This housing of an air regulator, 60,000 a year, takes moist supply air at 1.0 MPa (proof 1.5 MPa, −5 to 60 °C) through a G1/2 port 35 mm left of its upright axis, sends it down into a filter bowl and back up the centre through a valve, and delivers it 35 mm to the right, where 30° jaws grip its flange. Measured from the port axis, the bowl below has a Ø57.3 neck and six lugs over Ø65.3 with 45° undersides, 37.5 mm down at 30.4 mm radius; inside it come a Ø25.8 spigot and an M24 × 1.5 guide, which presses the valve seat against a wall 6 mm down. A Ø3 stem rises to a Ø56.4 diaphragm 22.5 mm up, which must feel outlet pressure but not the valve's jet, under a bonnet with M5 screws at ±24.2 mm; an Rp1/8 gauge port faces forward at 32 mm. A lock button on the bowl's front, 17.6 mm wide with its top 40 mm down, holds a 14.6 mm wide tongue in the housing's front lug gap, so that the bowl cannot turn.

Most of this part is hollow, so at 60,000 a year it is die-cast in A380. Only sealing faces, bores, threads and the bayonet groove are milled.

The outlet passage is cored from the right port and has its own roof, about 3.3 mm thick above the valve. The roof keeps the jet off the diaphragm, and a Ø3.2 hole in it guides the stem. One Ø3 drilling from the gauge port crosses the pocket under the diaphragm and ends in the passage, so it feeds gauge and diaphragm together.

Supply air drops from the left port through a slot outside the spigot.

At proof pressure the bowl pulls with π × 28.8² × 1.5 = 3.9 kN on a 45° ledge that matches its lugs. The groove above the ledge reaches a radius of 32.9 mm and would break through the sides of the 64 mm wide skirt. A pad 70 mm wide closes it there with 2.1 mm of wall.

CAD program (CadQuery, mm):

```python
"""Regulator body."""

import cadquery as cq
from math import copysign, cos, radians, sin, tan

MODULE_W = 70
FACE_X = MODULE_W / 2
PORT_D = 20.955
PORT_THREAD = 14.5
PORT_DRILL, PORT_DEPTH = 19, 18
PIPE_D = 9.728
PIPE_THREAD = 9
PIPE_DRILL, PIPE_DEPTH, GAUGE_BORE = 8.8, 12, 3
M5_D = 5
M24_D = 24
M24_DRILL = 22.5
FLANGE_HALF, FLANGE_T, DUCT_HALF, BEVEL = 18, 3, 13.5, 30  # joining flanges
STOCK = 0.4  # cast on for machining
BLOCK_W, SKIRT_DEPTH, CORNER_R, BARREL_R = 64, 70, 4, 21.4
BODY_BOTTOM, PAD_TOP, WAIST, BODY_TOP = -41, -21, 12.5, 24
SCREW_XY, GAUGE_BOSS = 24.2, 32
LUGS, GAP_W, LUG_TOP, OVERTRAVEL = 6, 15.6, -31, 0.5  # bayonet
TWIST = 180 / LUGS
MOUTH_R, GROOVE_R, LEDGE_Z = 30.4, 32.9, -37.5  # its groove, over a 45 deg ledge
GROOVE_Z, GROOVE_TOP = LEDGE_Z + GROOVE_R - MOUTH_R, LUG_TOP + OVERTRAVEL
SEAL_R, SEAL_TOP, VAULT_Z = 28.8, -23, -15.4  # bowl seat and the roof over it
BOSS_R, SOCKET_R, SOCKET_Z, SOCKET_TOP = 15.3, 13, -25, -19  # takes the element's spigot
DECK_Z, DECK_TOP, GUIDE_THREAD_TOP = -6, -3, -10  # wall between supply and outlet
CHAMBER_R, CHAMBER_Z, RECESS_R, RECESS_Z = 25.5, 17.5, 28.5, 22.5  # under the diaphragm
BEAD_W, BEAD_Z = 2, 21.2  # groove for the diaphragm's bead
TUNNEL_R, TUNNEL_END, TUNNEL_TOP, STEM_HOLE, SENSING_Y = 8.7, -12, 11.5, 3.2, 6  # outlet passage under the sensing chamber
SHAFT_X = 18.2
DISC_R = 18
TAIL_R = 6
BUTTON_W = 17.4
BUTTON_TOP = -40


def lean(height, degrees=1):
    return abs(height) * tan(radians(degrees))


def level(z, x=0, y=0):
    return cq.Workplane("XY", origin=(x, y, z))


def polar(radius, degrees):
    return radius * cos(radians(degrees)), radius * sin(radians(degrees))


def both_sides(points):
    return points + [(-x, *rest) for x, *rest in reversed(points) if x]


def outline(points):
    """A closed outline; a third number rounds that corner."""
    corners = [p[:2] for p in points]
    sketch = cq.Sketch().polygon([*corners, corners[0]])
    for x, y, radius in (p for p in points if len(p) == 3):
        sketch = sketch.vertices(cq.selectors.NearestToPointSelector((x, y, 0))).fillet(radius).reset()
    return sketch


def rounded(width, height, radius):
    return cq.Sketch().rect(width, height).vertices().fillet(radius).reset()


def turned(points, at=cq.Location()):
    """Revolves (radius, height) points about the Z axis of a place."""
    solid = cq.Workplane("XZ").placeSketch(outline(points)).revolve(360, (0, 0, 0), (0, 1, 0))
    return cq.Workplane(obj=solid.val().moved(at))


def rod(radius, z0, z1, at=cq.Location(), draft=0):
    """A round boss or bore that narrows from z0 to z1 by its draft."""
    return turned([(0, z0), (radius, z0), (radius - lean(z1 - z0, draft), z1), (0, z1)], at)


def ring(inner, outer, z0, z1):
    return turned([(inner, z0), (outer, z0), (outer, z1), (inner, z1)])


RIGHT = cq.Location((0, 0, 0), (0, 1, 0), 90)
LEFT = cq.Location((0, 0, 0), (0, 1, 0), -90)
FRONT = cq.Location((0, 0, 0), (1, 0, 0), 90)
SCREW_PLACES = cq.Workplane("XY").rarray(2 * SCREW_XY, 2 * SCREW_XY, 2, 2)


def bevel_x(y):
    """How far behind the port face a flange's bevel lies, at y from the axis."""
    return FLANGE_T + (FLANGE_HALF - y) * tan(radians(BEVEL))


def body_blank():
    """Skirt, duct and joining flanges."""
    roof = both_sides([(0, lean(SKIRT_DEPTH / 2) - WAIST), (SKIRT_DEPTH / 2, -WAIST, 1), (SKIRT_DEPTH / 2, BODY_BOTTOM)])
    flange = [(FACE_X - bevel_x(DUCT_HALF), DUCT_HALF), (FACE_X - FLANGE_T, FLANGE_HALF), (FACE_X + STOCK, FLANGE_HALF)]
    flanges = both_sides(flange + [(x, -y) for x, y in reversed(flange)])
    return (
        level(BODY_BOTTOM).placeSketch(rounded(BLOCK_W, SKIRT_DEPTH, CORNER_R)).extrude(-BODY_BOTTOM)
        .intersect(cq.Workplane("YZ", origin=(-FACE_X, 0, 0)).placeSketch(outline(roof)).extrude(MODULE_W))
        .union(level(BODY_BOTTOM).placeSketch(rounded(MODULE_W, 2 * DUCT_HALF, CORNER_R)).extrude(PAD_TOP - BODY_BOTTOM))
        .union(level(-FLANGE_HALF).placeSketch(outline(flanges)).extrude(2 * FLANGE_HALF))
        # index mark over the lock button
        .cut(cq.Workplane("XZ", origin=(0, -SKIRT_DEPTH / 2, BUTTON_TOP + 2)).rect(1, 5).extrude(-0.3))
    )


def saddles(z, reach, inner=BOSS_R):
    """Pockets that follow the port tubes from above or below and keep the duct's walls even"""
    plan = (
        cq.Sketch()
        .rect(MODULE_W, 2 * DUCT_HALF - 4.6)
        .circle(reach, mode="i")
        .circle(inner, mode="s")
        .vertices(">Y or <Y")
        .fillet(1.5)
        .reset()
    )
    pockets = level(z).placeSketch(plan).extrude(copysign(9, z) - z, taper=2)
    return pockets.cut(rod(PORT_D / 2 + 2.7, -FACE_X, FACE_X, RIGHT))


def bowl_core(shaft_x, centre_top, crescent_top):
    """The hollow under a body: bowl seat, centre bore, bayonet gaps, air shaft and lightening pockets"""
    seal, socket, centre = SEAL_R - 0.3, SOCKET_R - 0.3, M24_DRILL / 2 - 0.2
    core = turned([(0, BODY_BOTTOM), (MOUTH_R, BODY_BOTTOM), (MOUTH_R - 0.2, GROOVE_TOP), (seal + 0.8, GROOVE_TOP),
                   (seal, GROOVE_TOP + 3), (seal - 0.1, SEAL_TOP), (28.2, SEAL_TOP), (28, VAULT_Z, 0.8), (BOSS_R - 0.2, VAULT_Z),
                   (BOSS_R - 0.4, SOCKET_Z), (socket + 0.8, SOCKET_Z), (socket, SOCKET_Z + 3), (socket - 0.1, SOCKET_TOP),
                   (centre, SOCKET_TOP), (centre - lean(centre_top - SOCKET_TOP, 1.2), centre_top), (0, centre_top)])
    gaps = (
        level(BODY_BOTTOM)
        .polarArray(GROOVE_R, TWIST, 360, LUGS)
        .rect(12, GAP_W + 0.4)
        .extrude(GROOVE_TOP - BODY_BOTTOM, taper=1.2)
        .intersect(rod(GROOVE_R + 0.3, BODY_BOTTOM, GROOVE_TOP, draft=1.2))
    )
    # notch for the lock button
    notch = level(BODY_BOTTOM, y=-GROOVE_R).rect(BUTTON_W + 1.2, 10).extrude(BUTTON_TOP - BODY_BOTTOM, taper=3)
    corners = (
        cq.Sketch()
        .rect(BLOCK_W - 5.2, SKIRT_DEPTH - 5.2)
        .circle(GROOVE_R + 3, mode="s")
        .vertices()
        .fillet(0.8)
        .reset()
    )
    inner, outer = BOSS_R + 2.05 - 4.3 / 2, BOSS_R + 2.05 + 4.3 / 2
    crescent = (
        level(VAULT_Z)
        .moveTo(*polar(outer, 50))
        .threePointArc(polar(outer, 90), polar(outer, 130))
        .tangentArcPoint(polar(inner, 130), relative=False)
        .threePointArc(polar(inner, 90), polar(inner, 50))
        .tangentArcPoint(polar(outer, 50), relative=False)
        .close()
        .extrude(crescent_top - VAULT_Z, taper=1)
    )
    return (
        core.union(gaps)
        .union(notch)
        .union(level(VAULT_Z).placeSketch(corners).extrude(BODY_BOTTOM - VAULT_Z, taper=-1))
        .union(level(VAULT_Z, x=shaft_x).placeSketch(rounded(5.4, 19, 2)).extrude(-2 - VAULT_Z, taper=1.5))
        .union(crescent)
        .union(crescent.rotate((0, 0, 0), (0, 0, 1), 180))
        .union(saddles(VAULT_Z, 27))
    )


def chamber_core():
    """The regulator's sensing chamber, screw leads and lightening holes"""
    tunnel = outline(both_sides([(TUNNEL_TOP, DECK_TOP - 1), (TUNNEL_TOP - 0.5, TUNNEL_TOP, 10)]))
    disc = cq.Sketch().circle(DISC_R - 1.5).push([(7, 0)]).rect(40, 40, mode="i").reset()
    core = (
        rod(RECESS_R - 0.3, BODY_TOP, RECESS_Z + STOCK, draft=3)
        .union(turned([(0, BODY_TOP), (CHAMBER_R, BODY_TOP), (CHAMBER_R - 0.3, CHAMBER_Z), (0, CHAMBER_Z)]))
        .union(level(CHAMBER_Z).placeSketch(disc).extrude(DECK_TOP - CHAMBER_Z, taper=1.2))
        .union(level(CHAMBER_Z, x=SHAFT_X - 1).placeSketch(rounded(8, 21, 2)).extrude(-3, taper=1.5))
        .cut(cq.Workplane("YZ", origin=(-DISC_R, 0, 0)).placeSketch(tunnel).extrude(2 * DISC_R))
        .union(saddles(CHAMBER_Z, CHAMBER_R - 0.6, DISC_R + 0.5))
        .union(SCREW_PLACES.eachpoint(rod(1.9, BODY_TOP, WAIST + 2, draft=2)))
    )
    for start in 32.5, 57.5:
        places = cq.Workplane("XY").polarArray(RECESS_R + 4.1, start, 360, 4)
        core = core.union(places.eachpoint(rod(2.3, BODY_TOP, WAIST + 3, draft=2)))
    return core


def port_core(side):
    """A port as cast, and four lightening holes in its flange"""
    core = rod(PORT_DRILL / 2 - 0.25, FACE_X + STOCK, FACE_X - PORT_DEPTH + STOCK, side, draft=1.5)
    for y in -9.2, 9.2:
        for z, depth in (13.7, 8), (-13.7, 6):
            core = core.union(rod(2.3, FACE_X + STOCK, FACE_X - depth, cq.Location((0, y, z)) * side, draft=2))
    return core


def outlet_core():
    """The regulator's passage from its valve to its outlet, walled off from the diaphragm"""
    mouth = FACE_X - PORT_DEPTH + STOCK
    above_deck = (
        cq.Workplane("XY")
        .box(2 * MODULE_W, MODULE_W, MODULE_W, centered=(True, True, False))
        .rotate((0, 0, 0), (0, 1, 0), 1.5)
        .translate((0, 0, DECK_TOP))
    )
    return rod(TUNNEL_R, mouth, TUNNEL_END, RIGHT, draft=1.5).intersect(above_deck).union(port_core(RIGHT))


def valve_core():
    """The hole in the deck over the valve seat"""
    return rod(TAIL_R + 1, DECK_Z - STOCK, DECK_TOP + 1, draft=3)


def machine_body(body):
    """Machines port faces, ports, bayonet groove, bowl seat and element socket."""
    for side in LEFT, RIGHT:
        body = (
            body.cut(rod(2 * FLANGE_HALF, FACE_X, FACE_X + 1, side))
            .cut(rod(PORT_DRILL / 2, FACE_X, FACE_X - PORT_DEPTH, side))
            .cut(rod(PORT_D / 2, FACE_X, FACE_X - PORT_THREAD, side))
        )
    return (
        body.cut(turned([(0, LEDGE_Z - 1), (MOUTH_R - 1, LEDGE_Z - 1), (GROOVE_R, GROOVE_Z), (GROOVE_R, GROOVE_TOP), (0, GROOVE_TOP)]))
        .cut(ring(BOSS_R, SEAL_R, LEDGE_Z, SEAL_TOP))
        .cut(rod(SOCKET_R, SOCKET_Z, SOCKET_TOP))
    )


REGULATOR_CORE = (-SHAFT_X, DECK_Z - STOCK, DECK_Z - 0.5)


def regulator_casting():
    above_waist = both_sides([(0, WAIST), (BLOCK_W / 2, WAIST + lean(BLOCK_W / 2)), (BLOCK_W / 2, BODY_TOP)])
    head = (
        cq.Workplane("YZ", origin=(-BLOCK_W / 2, 0, 0))
        .placeSketch(outline(above_waist))
        .extrude(BLOCK_W)
        .edges("|Z")
        .fillet(CORNER_R)
    )
    return (
        body_blank()
        .union(rod(BARREL_R, -WAIST - 1, WAIST + 1))
        .union(head)
        .union(rod(9, DUCT_HALF, GAUGE_BOSS, FRONT, draft=2))
        .cut(bowl_core(*REGULATOR_CORE))
        .cut(valve_core())
        .cut(chamber_core())
        .cut(port_core(LEFT))
        .cut(outlet_core())
        .cut(rod(PIPE_DRILL / 2 - 0.25, GAUGE_BOSS, GAUGE_BOSS - PIPE_DEPTH, FRONT, draft=1.5))
    )


body = (
    machine_body(regulator_casting())
    .cut(rod(M24_DRILL / 2, SOCKET_TOP, DECK_Z))
    .cut(rod(M24_D / 2, SOCKET_TOP, GUIDE_THREAD_TOP))
    .cut(rod(RECESS_R, RECESS_Z, BODY_TOP))
    .cut(ring(RECESS_R - BEAD_W, RECESS_R, BEAD_Z, RECESS_Z))
    .cut(rod(STEM_HOLE / 2, TUNNEL_TOP, 0))  # guides the stem
    .cut(rod(PIPE_DRILL / 2, GAUGE_BOSS, GAUGE_BOSS - PIPE_DEPTH, FRONT))
    .cut(rod(PIPE_D / 2, GAUGE_BOSS, GAUGE_BOSS - PIPE_THREAD, FRONT))
    .cut(rod(GAUGE_BORE / 2, GAUGE_BOSS, SENSING_Y, FRONT))  # feeds gauge and sensing chamber from beside the valve's jet
    .cut(SCREW_PLACES.eachpoint(rod(M5_D / 2, BODY_TOP, WAIST)))
)

result = body
```
